Behind the hatch of a robotic mower lies a large stop button, and this panel frames it at the sides and rear. From the ground under the rear axle's middle, y rearward, in mm: the button is 212 wide at y 80 and 180 at y 152; the hatch ends at y 78 and the skirt's edge runs at about y 169, with the side stripes 145 out. The skin passes z 299, 277 and 196 on the centre line at y 0, 100 and 220, and the deck lies 2.9 under it, with 10.5 wells at x ±127, y 113 and x ±123, y 150, their floors at z 246 and 224. The button's 6 mm pivot pins lie in open troughs at y 90, z 255, out to x ±119, and a tug on the hatch lifts them with some 20 N; its tabs at x ±101, y 138, their tops at z 242 there and falling 0.33 per mm rearward, push up with 2 N each and need a stop. Sun, rain, 10,000 a year.

Besides filling the gap, the panel can do the two jobs that the button needs, so no separate caps are required. Short ribs under it, at x ±115, end 0.25 mm above the pivot pins and keep them in their troughs. Two more ribs come down on the tabs and set the button's rest position.

The result is a U, open toward the hatch, with a band only about 16 mm wide behind the button. The opening clears the button by about 1 mm at the rear and more at the sides, so it can tilt without rubbing.

I mould it in ASA for its colour in sunlight, 2.6 mm thick. Four bosses stand in the deck's wells and are screwed from below, two on each side close to the ribs that take the load. The panel goes on after the button and locks it in; the gate is on the front edge, in the seam.

CAD program (CadQuery, mm):

```python
"""Tail panel."""

import math
import cadquery as cq

DOME = [(-560, 70, 14, 10), (-480, 147, 17, 18), (-400, 205, 13, 42), (-300, 253, 16, 50), (-200, 282, 13, 50),
        (-100, 296, 9, 45), (0, 299, 8, 32), (100, 277, 9, 28), (220, 196, 10, 26)]
STRIPE_X, FLANK_X = 140, 240
HUMP = [(-230, 70), (-190, 132), (-150, 197), (-120, 233), (-85, 254), (-30, 266), (20, 266), (70, 251), (120, 214), (170, 150), (220, 70)]
HUMP_X, HUMP_CAMBER, VALLEY = 250, 30, 7
SKIRT = [(0, -455, 0, -509, 2.6, 124, 1.2, 80, 0.7, 60),
         (58, -451, 70, -505, 2.6, 124, 1.2, 80, 0.7, 60),
         (112, -438, 134, -493, 3, 126, 1.4, 80, 0.7, 60),
         (158, -422, 194, -472, 5, 129, 2.2, 80, 1, 60),
         (186, -405, 236, -439, 10, 132, 4, 80, 1.4, 60),
         (202, -386, 254, -396, 14, 135, 5, 80, 1.6, 60),
         (215, -330, 264, -335, 20, 145, 7, 82, 1.6, 62),
         (226, -256, 270, -258, 22, 158, 11, 86, 1.6, 66),
         (233, -203, 273, -203, 23, 168, 14, 90, 1.6, 72),
         (242, -174, 274, -174, 21, 174, 13, 94, 1.6, 75),
         (256, -148, 275, -148, 10, 182, 5.5, 96, 1.4, 75),
         (255, -120, 275, -120, 7, 207, 2.6, 96, 1.4, 75),
         (250, -84, 275, -84, 7, 229, 2.4, 96, 1.4, 75),
         (248, -28, 275, -28, 8, 243, 2.4, 96, 1.4, 75),
         (248, 30, 275, 30, 8, 241, 2.4, 96, 1.4, 75),
         (248, 80, 274, 84, 7, 220, 2.4, 96, 1.4, 75),
         (240, 120, 266, 136, 6, 182, 2.4, 96, 1.4, 75),  # tail
         (212, 149, 234, 176, 5, 168, 2.4, 96, 1.4, 75),
         (160, 163, 168, 192, 5, 194, 2.4, 96, 1.4, 75),
         (80, 168, 83, 195, 5, 208, 2.4, 96, 1.4, 75),
         (0, 169, 0, 196, 5, 212, 2.4, 96, 1.4, 75)]
CENTRE = [(0, -481), (35, -480), (64, -475), (85, -462), (99, -443), (115, -377), (129, -286), (139, -195), (144, -104), (146, 0), (145, 80), (140, 190)]
PANEL = 2.6
SEAM = 0.6
LEAN = 1.2  # draft of the panels' edges


def spline(table):
    """A natural cubic spline through rows (t, a, b, ...): gives [a, b, ...] at any t."""
    ts, n = [r[0] for r in table], len(table)
    h = [b - a for a, b in zip(ts, ts[1:])]
    columns = []
    for v in list(zip(*table))[1:]:
        c, d, m = [0] * n, [0] * n, [0] * n
        for i in range(1, n - 1):
            pivot = 2 * (h[i - 1] + h[i]) - h[i - 1] * c[i - 1]
            c[i] = h[i] / pivot
            d[i] = (6 * ((v[i + 1] - v[i]) / h[i] - (v[i] - v[i - 1]) / h[i - 1]) - h[i - 1] * d[i - 1]) / pivot
        for i in range(n - 2, 0, -1):
            m[i] = d[i] - c[i] * m[i + 1]
        columns.append((v, m))

    def at(t):
        i = min(max(sum(s <= t for s in ts) - 1, 0), n - 2)
        a, b = (ts[i + 1] - t) / h[i], (t - ts[i]) / h[i]
        return [a * v[i] + b * v[i + 1] + ((a**3 - a) * m[i] + (b**3 - b) * m[i + 1]) * h[i] ** 2 / 6 for v, m in columns]
    return at


def ramp(v, blend):
    """max(v, 0) with a rounded knee."""
    return v if v > 30 * blend else blend * math.log1p(math.exp(v / blend))


def steps(a, b, n):
    return [a + (b - a) * k / n for k in range(n + 1)]


dome_at, hump_at = spline(DOME), spline(HUMP)


def top(x, y):
    """Height of the upper skin."""
    x = abs(x)
    crown, fall, flank = dome_at(y)
    dome = crown - fall * (x / STRIPE_X) ** 2 - flank * (ramp(x - STRIPE_X, 8) / (FLANK_X - STRIPE_X)) ** 1.7
    hump = hump_at(y)[0] + HUMP_CAMBER * (1 - (x / HUMP_X) ** 2)
    t = min(max((x - STRIPE_X) / 80, 0), 1)
    return dome + t**3 * (10 - 15 * t + 6 * t * t) * ramp(hump - dome, VALLEY)


def top_normal(x, y):
    return cq.Vector(top(x - 0.5, y) - top(x + 0.5, y), top(x, y - 0.5) - top(x, y + 0.5), 1).normalized()


def under(x, y, depth):
    """Height of the face that lies depth under the upper skin."""
    u, v = x, y
    for _ in range(5):
        n = top_normal(u, v)
        u, v = x + depth * n.x, y + depth * n.y
    return top(u, v) - depth * n.z


def station_rows():
    """SKIRT all round, against the distance along it from the nose."""
    run = [0]
    for a, b in zip(SKIRT, SKIRT[1:]):
        run.append(run[-1] + (math.dist(a[:2], b[:2]) + math.dist(a[2:4], b[2:4])) / 2)
    other = lambda r: (-r[0], r[1], -r[2], *r[3:])
    rows = [(s, *r) for s, r in zip(run, SKIRT)]
    return run, [(-s, *other(r)) for s, *r in rows[:0:-1]] + rows + [(2 * run[-1] - s, *other(r)) for s, *r in rows[-2::-1]]


STATIONS, skirt_rows = station_rows()
skirt_at = spline(skirt_rows)


def slope(degrees):
    return math.tan(math.radians(degrees))


def both(points):
    """The points, and their mirror images on the other side."""
    return [(side * p[0], *p[1:]) for p in points for side in (1, -1)]


def brick(x, y, width, length, z0, z1, draft=0.6):
    """A block centred on (x, y), width by length at z0 and widening by the draft toward z1."""
    grow = 2 * (z1 - z0) * slope(draft)
    return (
        cq.Workplane("XY", origin=(x, y, z0))
        .rect(width, length)
        .workplane(offset=z1 - z0)
        .rect(width + grow, length + grow)
        .loft(ruled=True)
    )


def dome(depth, x0=-170, x1=170, y0=-500, y1=200, step=20):
    """All that lies more than depth under the upper skin."""
    xs, ys = steps(x0, x1, round((x1 - x0) / step)), steps(y0, y1, round((y1 - y0) / step))
    rows = []
    for y in ys:
        points = [cq.Vector(x, y, under(x, y, depth)) for x in xs]
        corners = [points[-1], cq.Vector(x1, y, 0), cq.Vector(x0, y, 0), points[0]]
        edges = [cq.Edge.makeSpline(points, parameters=xs)]
        edges += [cq.Edge.makeLine(a, b) for a, b in zip(corners, corners[1:])]
        rows.append(cq.Wire.assembleEdges(edges))
    return cq.Workplane(obj=cq.Solid.makeLoft(rows))


def smooth(points, parts=3):
    """More points on the spline through these."""
    run = [0]
    for a, b in zip(points, points[1:]):
        run.append(run[-1] + math.dist(a, b) ** 0.6)
    at = spline([(t, *p) for t, p in zip(run, points)])
    return [tuple(at(t)) for a, b in zip(run, run[1:]) for t in steps(a, b, parts)[:-1]] + [points[-1]]


def fence(line, lean, close=()):
    """What a line in plan encloses on its left, where it meets the skin; its wall leans inward by lean as it rises."""
    run = [0]
    for a, b in zip(line, line[1:]):
        run.append(run[-1] + math.dist(a, b))
    way = lambda at, t: (cq.Vector(*at(t + 0.01)) - cq.Vector(*at(t - 0.01))) * 50
    plan = spline([(t, *p) for t, p in zip(run, line)])
    breaks = [round(k) for k in steps(0, len(line) - 1, len(line) // 10)]
    wires = []
    for z in (90, 320):
        points = [cq.Vector(*p, z) + way(plan, t).normalized().cross(cq.Vector(0, 0, 1)) * ((top(*p) - z) * slope(lean)) for t, p in zip(run, line)]
        curve = spline([(t, *p.toTuple()) for t, p in zip(run, points)])
        edges = [cq.Edge.makeSpline(points[a:b + 1], tangents=[way(curve, run[a]), way(curve, run[b])], parameters=run[a:b + 1], scale=False)
                 for a, b in zip(breaks, breaks[1:])]
        corners = [points[-1], *(cq.Vector(*p, z) for p in close), points[0]]
        edges += [cq.Edge.makeLine(a, b) for a, b in zip(corners, corners[1:])]
        wires.append(cq.Wire.assembleEdges(edges))
    return cq.Workplane(obj=cq.Solid.makeLoft(wires, True))


def upper_edge(first, last):
    marks = STATIONS[first:last + 1]
    return [tuple(skirt_at(s)[:2]) for a, b in zip(marks, marks[1:]) for s in steps(a, b, 4)[:-1]] + [SKIRT[last][:2]]


CENTRE_EDGE = smooth([(-x, y) for x, y in CENTRE[:0:-1]] + CENTRE)
DECK_EDGE = upper_edge(5, 20)
TAIL_SEAM = 78
TRUNNION = 6
TAIL_SCREWS = [(127, 113), (123, 150)]
BOSS_DROP = 14
BOSS = {3.5: (7.4, 2.8)}  # screw: its boss and pilot hole
BUTTON_PLAN = [(-106, 80), (106, 80), (90, 152), (-90, 152)]
BUTTON_PIVOT = (90, 255)
BUTTON_RAKE = 0.33
BUTTON_TAB = (101, 138)
BUTTON_AXLE_X = 113


def seat_z(x, y):
    """Where a cover's boss stands in its cup."""
    return round(under(x, y, PANEL) - BOSS_DROP)


def boss(x, y, screw):
    """A screw boss, with its pilot hole and lead-in."""
    z = seat_z(x, y)
    outer, r = BOSS[screw][0] / 2, BOSS[screw][1] / 2
    depth = BOSS_DROP - 1.5
    return (
        cq.Workplane("XZ", origin=(x, y, 0))
        .polyline([
            (r + 0.4, z),
            (outer, z),
            (outer + 24 * slope(0.6), z + 24),
            (0, z + 24),
            (0, z + depth),
            (r + 0.04 - depth * slope(0.55), z + depth),
            (r + 0.04, z + 0.5),
        ])
        .close()
        .revolve(360, (0, 0, 0), (0, 1, 0))
    )


def cap_rib(x, y, z):
    """A rib under a cover that keeps a trunnion in its trough."""
    return brick(x, y, 1.8, 3.8, z + TRUNNION / 2 + 0.25, z + 25)


def button_rim(y):
    return BUTTON_PIVOT[1] - BUTTON_RAKE * (y - BUTTON_PIVOT[0])


def button_outline(grow):
    """The buttons' opening in plan, with rounded corners, grown outward."""
    (x0, y0), (x1, y1) = BUTTON_PLAN[1:3]
    x0, y0 = x0 + 5, y0 - 20
    flare = (x0 - x1) / (y1 - y0)
    shift = grow * math.hypot(1, flare)
    front, back = x0 + flare * grow + shift, x1 - flare * grow + shift
    corners = [(-front, y0 - grow), (front, y0 - grow), (back, y1 + grow), (-back, y1 + grow)]
    return cq.Sketch().polygon([*corners, corners[0]]).vertices().fillet(8 + grow)


# the cover's outer form
opening = (
    cq.Workplane("XY", origin=(0, 0, 230))
    .placeSketch(button_outline(1), button_outline(1 + 70 * slope(0.6)).moved(cq.Location((0, 0, 70))))
    .loft(ruled=True)
)
edge = fence(
    [p for p in DECK_EDGE if p[1] > 140] + [(-x, y) for x, y in DECK_EDGE[-2::-1] if y > 140],
    LEAN,
    [(-230, 60), (230, 60)],
)
behind = cq.Workplane("XY").box(800, 400 - TAIL_SEAM - SEAM, 400, centered=False).translate((-400, TAIL_SEAM + SEAM, 0))
panel = dome(0).intersect(fence(CENTRE_EDGE, LEAN)).intersect(edge).intersect(behind).cut(opening)

# the room under it: all below its inner face, less its bosses and ribs
ribs = [cap_rib(side * (BUTTON_AXLE_X + 2), *BUTTON_PIVOT) for side in (1, -1)]
above_rim = (
    cq.Workplane("YZ")
    .polyline([(100, button_rim(100) + 2.8), (170, button_rim(170) + 2.8), (170, 300), (100, 300)])
    .close()
    .extrude(400, both=True)
)
for x, y in both([BUTTON_TAB]):
    ribs.append(brick(x, y, 2, 8, 230, 290).intersect(above_rim))

core = dome(PANEL)
for form in [boss(x, y, 3.5) for x, y in both(TAIL_SCREWS)] + ribs:
    core = core.cut(form)

result = panel.cut(core)
```
